Camera crews like to clamp small accessories next to the viewfinder. Give them an upright rod for it on the camera's free side; we build 100 a year.

The rod stands on a flat bar and is held by one M6 countersunk screw from below, which reaches about 8 mm into it. The viewfinder's eyepiece hangs 205 mm above the bar at its lowest point, and comes over the rod when the camera is slid back for balance, by up to 30 mm, so the rod must end below that. Allow for a 1 kg accessory clamped at the very top while the camera tilts 45 degrees. It should not visibly sway in a move. Hands, clamps and cleaning cloths will be on it every day.

Sway decides the diameter. Tilted 45 degrees, 1 kg pulls sideways with 6.9 N. A 10 mm steel rod, 200 mm long, gives 6.9 × 200³ / (3 × 193,000 × 491) ≈ 0.2 mm. An 8 mm rod would give 0.5 mm, and 10 mm aluminium 0.5 mm.

I use stainless 303: it turns well, needs no coating that clamps would scratch, and wipes clean. The rod is plain along its whole length, so a clamp fits at any height.

The foot has an M6 thread 14 mm deep, more than the screw needs, so the rod pulls down hard on its end face. Both ends have a 0.8 mm chamfer for hands and for sliding clamps on. The eyepiece sets the length: at 200 mm the rod ends 5 mm under it. A rod of 231 mm would stand 26 mm higher than the eyepiece's lowest point, and the eyepiece would strike it once the camera is slid back about 10 mm.

CAD program (CadQuery, mm):

```python
"""Finder rod."""

import cadquery as cq

PITCH = {2.5: 0.45, 3: 0.5, 4: 0.7, 5: 0.8, 6: 1, 8: 1.25, 10: 1.5, 16: 2}
CRADLE_Z = 1425
CRADLE_T = 12
CAMERA_PLATE_Z = CRADLE_Z + CRADLE_T
CAMERA_Z = CAMERA_PLATE_Z + CRADLE_T
FINDER_D = 10
FINDER_TOP = 1649  # 5 mm under the viewfinder's eyepiece, which comes over the rod


def tapped(body, face, m, depth):
    """Blind threads, drilled two pitches and a half deeper."""
    return (
        body.faces(face).workplane(origin=(0, 0, 0))
        .hole(m, depth)
        .faces(face).workplane(origin=(0, 0, 0))
        .hole(round(m - PITCH[m], 1), depth + 2.5 * PITCH[m])
    )


d = FINDER_D
length = FINDER_TOP - CAMERA_Z
thread = 6

rod = cq.Workplane("XY").circle(d / 2).extrude(length).edges("%CIRCLE").chamfer(0.8)
rod = tapped(rod, "<Z", thread, 2 * thread + 2)

result = rod
```
